The instrument space above a glove box is closed by a cover of 3 mm ABS sheet, 518 mm deep, between two acrylic end walls that stand 860 mm apart. Its rear edge rests on another cover, but the front edge needs a support at the walls' upper front corners, which must also tie those corners together and carry about 7 N, half the sheet's weight. Taking the sheet's underside as datum, leads to the front panel cross from 41 mm down, and nothing may stand forward of the walls' front edges, where a header begins 5 mm further on; the space is dry, and we build 100 a year.

Left to itself, the sheet's front edge would hang: taken as simply supported, 5 x 3.1e-5 x 860⁴ / (384 x 2,200 x 2.25) = 45 mm. A single bar from wall to wall stops that and sets the distance between the walls' corners.

I saw it from 10 mm acrylic strip, 860 mm long, so that its ends can be cemented to the acrylic walls without brackets or holes. It stands on edge, 40 mm high. With its own 4 N it carries 11 N and sags 5 x 11 x 860³ / (384 x 3,000 x 53,300) = 0.6 mm; laid flat, the same strip would sag sixteen times as much, about 9 mm.

The 40 mm height also ends 1 mm above the highest leads, so they pass beneath without a notch.

The part in build123d (millimetres):

```python
"""Top bearer. Its length runs along z from the left wall's inner face; y is up, and the sheet's underside lies at y = 20."""

from build123d import *

CHAMBER_W = 880
T = 10
INSIDE = CHAMBER_W / 2 - T
TOP_BEARER_H = 40
CUT = Mode.SUBTRACT


def rect(x0, x1, y0, y1, r=0, mode=Mode.ADD):
    with Locations(((x0 + x1) / 2, (y0 + y1) / 2)):
        RectangleRounded(abs(x1 - x0), abs(y1 - y0), r, mode=mode) if r else Rectangle(abs(x1 - x0), abs(y1 - y0), mode=mode)


def circles(points, d, mode=CUT):
    with Locations(*points):
        Circle(d / 2, mode=mode)


def centred(w, h):
    return -w / 2, w / 2, -h / 2, h / 2


area = centred(T, TOP_BEARER_H)
t = 2 * INSIDE
holes = ()
d = 0
r = 0

with BuildPart() as p:
    with BuildSketch():
        rect(*area, r)
        if holes:
            circles(holes, d)
    extrude(amount=t)

result = p.part
```
